The robot's elbow is turned by two 06B roller chains, one at each end of a cross shaft. Each runs from a sprocket on that shaft to a fixed 22-tooth one. I need the sprocket for the cross shaft. The worm drive gives that shaft 63 Nm rated and 100 Nm at peak, and the elbow needs 133 Nm rated and 170 Nm at peak, shared by both chains.

The shaft ends in a 20 mm shoulder; beyond it you have 11.5 mm up to a 14 mm circlip, and may shape the shaft there as you need for the drive. The chain's middle runs 7.5 mm from the shoulder. The case round it leaves a radius of 20.5 mm. It is greased and closed, and the arm reverses under load. Make it for 120 a year.

The elbow needs 133 Nm from 63 Nm, so at least 2.1 to 1. Ten teeth against 22 give 2.2, and the elbow's peak then asks about 77 Nm of the shaft, which has 100 Nm. Eleven would give only 2.0, and their chain would reach 21 mm and hit the case; with ten it reaches 19.5 mm. At peak each chain pulls about 2.5 kN, against a usual breaking load of 8.9 kN.

So small a sprocket leaves little metal round the shaft. The hub can be only 20.5 mm across, because the link plates come within 10.6 mm of the axis. A keyway for a 14 mm shaft would leave about 1 mm of wall. A hexagon 14 mm across flats leaves 2.2 mm at its corners and drives both ways.

It is milled from 42CrMo4 plate that is already quenched and tempered, so nothing distorts afterwards, and the hexagon is broached. The teeth are 5.3 mm wide, and the hub fills the 11.5 mm between shoulder and circlip.

The model, in CadQuery:

```python
"""Cross sprocket. z runs outward along the shaft from the middle of the teeth: the shoulder is at -7.5, the circlip at 4."""

import cadquery as cq
from math import acos, atan2, cos, degrees, hypot, pi, radians, sin, sqrt

CHAIN_PITCH = 9.525
TOOTH_W = 5.3
TOOTH_RISE = 2
ROLLER_D = 6.35
FORE_HALF = 27
CASE_FLOOR = 8
CROSS_TEETH = 10
CROSS_HEX = 14


def polar(r, angle, about=(0, 0)):
    return about[0] + r * cos(radians(angle)), about[1] + r * sin(radians(angle))


def chain_r(teeth):
    return CHAIN_PITCH / 2 / sin(pi / teeth)


def sprocket_teeth(teeth):
    """The mean tooth gap of ISO 606: a roller's seat between two convex flanks. A tooth lies on +x."""
    r, step = chain_r(teeth), 360 / teeth
    seat_r, seat_end, flank_r = 0.515 * ROLLER_D, 180 - (130 - 90 / teeth) / 2, ROLLER_D * (0.06 * (teeth + 2) + 0.004 * (teeth ** 2 + 180))
    centre = polar(seat_r + flank_r, seat_end, (r, 0))
    reach = hypot(*centre)
    flank_end = degrees(atan2(centre[1], centre[0]) + acos((reach ** 2 + flank_r ** 2 - (r + TOOTH_RISE) ** 2) / (2 * reach * flank_r)))
    flank = [polar(-flank_r, angle, centre) for angle in (seat_end, (seat_end + flank_end) / 2, flank_end)]
    gap = [(x, -y) for x, y in flank[::-1]] + [(r - seat_r, 0)] + flank + [polar(r + TOOTH_RISE, step / 2)]
    points = [polar(hypot(x, y), degrees(atan2(y, x)) + (k + 0.5) * step) for k in range(teeth) for x, y in gap]
    outline = cq.Workplane("XY", origin=(0, 0, -TOOTH_W / 2)).moveTo(*points[0])
    for middle, to in zip(points[1::2], points[2::2] + points[:1]):
        outline = outline.threePointArc(middle, to)
    return outline.close().extrude(TOOTH_W)


ELBOW_CHAIN_Z = FORE_HALF + CASE_FLOOR + 7.5
ELBOW_CLIP_Z = ELBOW_CHAIN_Z + 4
CROSS_HEX_Z = FORE_HALF + CASE_FLOOR

start, end = CROSS_HEX_Z - ELBOW_CHAIN_Z, ELBOW_CLIP_Z - ELBOW_CHAIN_Z
hub = cq.Workplane("XY", origin=(0, 0, start)).circle(20.5 / 2).extrude(end - start)
bore = cq.Workplane("XY", origin=(0, 0, start)).polygon(6, 2 * CROSS_HEX / sqrt(3)).extrude(end - start)

result = hub.union(sprocket_teeth(CROSS_TEETH)).cut(bore)
```
